Bedding between a drone's two flight batteries and the deck they lie on.
- Datum: the centre of the battery pair. The batteries lie side by side, each 172 x 50 mm and 850 g, in soft sleeves.
- The deck below is flat and 110 mm wide. Centred on the datum it has three openings, each 36 mm along and 70 mm across the batteries, 50 mm apart, with 5 mm corners. They must stay open.
- An 18 mm strap, 5 mm ahead of the datum, runs round batteries and deck, close against the batteries' outer sides.
- The batteries must not creep under vibration; in a 2 g pull-up they press with 33 N.
- Batteries are changed after each flight; the bedding stays on the deck.
- 30 a year.

The bedding has to grip, give a little and stay put, so it is adhesive-backed foam, 3 mm thick. A laser cuts it from sheet without a die, which suits 30 a year.

It measures 156 x 96 mm. That keeps it 2 mm inside the batteries' long sides, clear of the strap, and 8 mm inside their ends, where a battery sliding into place could peel an edge.

Three windows repeat the deck's openings exactly. They leave 14 mm bars between them, 10 mm at the ends and 13 mm along the sides. About 7,500 mm² of foam remains, so 33 N presses it with only 4.5 kPa.

The part in FreeCAD (millimetres):

```python
"""Pack pad."""

import FreeCAD as App
import Part
from FreeCAD import Vector

DECK_CORNER = 5
BATTERY_WINDOWS, BATTERY_WINDOW_L, BATTERY_WINDOW_W, BATTERY_WINDOW_PITCH = 3, 36, 70, 50
PAD_T = 3
PACK_PAD_L, PACK_PAD_W = 156, 96


def pad(length, width, thickness, corner=3):
    box = Part.makeBox(length, width, thickness, Vector(-length / 2, -width / 2, 0))
    corners = [
        e for e in box.Edges
        if abs(e.Vertexes[0].X - e.Vertexes[1].X) < 1e-6
        and abs(e.Vertexes[0].Y - e.Vertexes[1].Y) < 1e-6
    ]
    return box.makeFillet(corner, corners)


mat = pad(PACK_PAD_L, PACK_PAD_W, PAD_T)
window = pad(BATTERY_WINDOW_L, BATTERY_WINDOW_W, PAD_T, DECK_CORNER)
for i in range(BATTERY_WINDOWS):
    x = (i - (BATTERY_WINDOWS - 1) / 2) * BATTERY_WINDOW_PITCH
    mat = mat.cut(window.translated(Vector(x, 0, 0)))

result = mat.removeSplitter()
Part.show(result)
```
